Design the fixed axle on which one wheel of a pool robot turns. The robot has four, so 80,000 are needed a year.

All positions are along the axle from the hull's outer face, outward positive.

- Hull: plastic wall and boss with a 9.96 mm hole from −3.4 to +10.8. The hull is open and empty when the axle goes in; once the robot is built, 10 mm are free behind the wall.
- Wheel: two plain bushes of 10 mm bore. Their outer flange faces lie at 11 and 33, and the wheel needs 0.2 to 0.6 mm of end play.
- Wheel cover: nothing may reach beyond 42.
- Load: 170 N across the axle at 22, when the drive stalls. The wheel turns at about 20 rpm.
- The axle must not turn or pull out of the hull, and the wheel must come off for service with hand tools.
- Chlorinated and salt water, with sand.

Salt water and a plain bush call for 316 stainless. At 80,000 a year I head the axle from wire, which makes the head in one blow and wastes almost nothing.

The bushes set the 10 mm shank. Bending doesn't: 170 N acts 11.2 mm beyond the boss, and 1,900 N mm on a 10 mm round gives 19 MPa.

A head 16 mm across and 3 mm thick bears on the inside of the hull's wall, so an outward pull on the wheel can't draw the axle out. The shank is pressed into the 9.96 mm hole, but that is only 0.04 mm of press, which the moulded hole's tolerance can use up, so it needs a knurl against turning. After heading I roll a straight one from −2.5 to +3.5, with 40 ridges raised to 10.2 mm across. In a hole 0.1 mm oversize a smooth shank would be 0.06 mm loose, while the ridges still have 0.14 mm of press. The rest of the shank stays smooth for the bushes.

Outside, a groove of 8 mm diameter at 35.2 takes a standard E-clip, which comes off with a screwdriver. A 2 mm washer between bush and clip leaves 0.2 mm there and 0.2 at the boss, 0.4 mm of play in all. The axle ends at 38.2 with a 0.6 mm chamfer that leads the bushes on.

The part in CadQuery (millimetres):

```python
"""Stub axle. Headed and knurled, with a groove to DIN 6799"""

import cadquery as cq

AXLE_D = 10.0
AXLE_HEAD, AXLE_GROOVE, AXLE_END = -3.45, 35.2, 38.2
KNURL, KNURL_D, RIDGES = (-2.5, 3.5), 10.2, 40

r = AXLE_D / 2
axle = (
    cq.Workplane("XZ")
    .polyline([(0, AXLE_HEAD - 3), (7.5, AXLE_HEAD - 3), (8, AXLE_HEAD - 2.5), (8, AXLE_HEAD), (r, AXLE_HEAD), (r, AXLE_GROOVE), (4, AXLE_GROOVE),
               (4, AXLE_GROOVE + 1.05), (r, AXLE_GROOVE + 1.05), (r, AXLE_END - 0.6), (r - 0.6, AXLE_END), (0, AXLE_END)])
    .close()
    .revolve(360, (0, 0, 0), (0, 1, 0))
)

# The straight knurl that keeps it from turning in the hull
ridge = (
    cq.Workplane("XY")
    .polyline([(-0.3, -0.35), (KNURL_D / 2 - r, 0), (-0.3, 0.35)])
    .close()
    .extrude(KNURL[1] - KNURL[0])
    .val()
)
knurl = (
    cq.Workplane("XY", origin=(0, 0, KNURL[0]))
    .polarArray(r, 180 / RIDGES, 360, RIDGES)
    .eachpoint(lambda loc: ridge.moved(loc), useLocalCoordinates=True)
)

result = axle.union(knurl)
```
